- A flat link passes through a slot in a robot's lid and swings fore and aft. A shutter slides with it to keep dust out; this part guides the shutter and holds it down.
- Datum: slot centre on the lid's top face; the slot is 38 x 4.6 mm.
- Shutter: 68 x 16 x 1 mm, on a felt of the same outline that must be squeezed from 3 to 2.6 mm. The link goes through its middle.
- The link is 3 mm thick and 18 mm wide where it crosses the shutter. There its centre moves from x = -9.3 to +8.5, and it leans up to 26 degrees.
- Holes of 3.4 mm in the lid at x = -48.5 and +47.5, both 1.8 mm outboard of the slot's line. Screws can come only from below.
- Clear length on the deck: 105 mm, centred at x = -0.5.
- One for each of two mirrored slots.

The felt's squeeze depends on one depth, so I mill the part from 22 x 6.35 mm flat bar in 6061-T6, with pocket, window and threads in one set-up.

The pocket is 3.6 mm deep: 2.6 for the felt and 1 for the shutter. It is 16.6 mm wide, which leaves 0.3 on each side, and 89 mm long. The 68 mm shutter can thus move 21 mm, against 17.8 of link travel. Above it 2.75 mm of metal remains, with a window of 44 x 8 mm for the leaning link. Corner radii of 3.3 mm suit a 6 mm cutter.

The body is 103 mm long, which leaves 7 mm of solid metal at each end for an M3 thread. The threads lie 1.8 mm off the middle line. Turned end for end, the same piece fits the mirrored slot.

The part in CadQuery (millimetres):

```python
"""Shutter keeper. Is screwed on the lid, z = 0; it guides the shutter, and presses it on its felt. The left and the right one are turned end for end.
The origin is the middle of the body, at x = -0.5 from the slot's centre; the threads' side, +y, lies outboard."""

import cadquery as cq

PLATE = 3.04  # side plates, arm cheeks, links, rockers
END_PLAY = 0.3  # left along a shaft or pin for the tolerances of what is stacked on it
SIDES = (-1, 1)  # near, far
ARM_Y = 25  # inner face of the cheeks
LINK_Y = ARM_Y - END_PLAY - 1 - PLATE  # inner face of a link
LINK_SLOT_X = (76, 114)
SHUTTER = (68, 16, 1)
WIPER_GAP = 2.6
KEEPER = (103, 22, 6.35)
KEEPER_POCKET = (89, 16.6, 3.3)
KEEPER_WINDOW, KEEPER_SCREWS, KEEPER_SCREW_Y = (44, 8, 3.3), 96, 24
LINK_SLOTS = [(sum(LINK_SLOT_X) / 2, side * (LINK_Y + PLATE / 2)) for side in SIDES]

window = cq.Sketch().rect(*KEEPER_WINDOW[:2]).vertices().fillet(KEEPER_WINDOW[2]).reset()
pocket = cq.Sketch().rect(*KEEPER_POCKET[:2]).vertices().fillet(KEEPER_POCKET[2]).reset()

keeper = (
    cq.Workplane("XY")
    .box(*KEEPER, centered=(True, True, False))
    .edges("|Z")
    .fillet(3)
    .faces("<Z")
    .workplane(origin=(0, 0, 0))
    .placeSketch(pocket)
    .cutBlind(-(WIPER_GAP + SHUTTER[2]))
    .faces(">Z")
    .workplane(origin=(0, 0, 0))
    .placeSketch(window)
    .cutThruAll()
    .faces(">Z")
    .workplane(origin=(0, 0, 0))
    .pushPoints([(k * KEEPER_SCREWS / 2, KEEPER_SCREW_Y - LINK_SLOTS[1][1]) for k in SIDES])
    .hole(3)
)

result = keeper
```
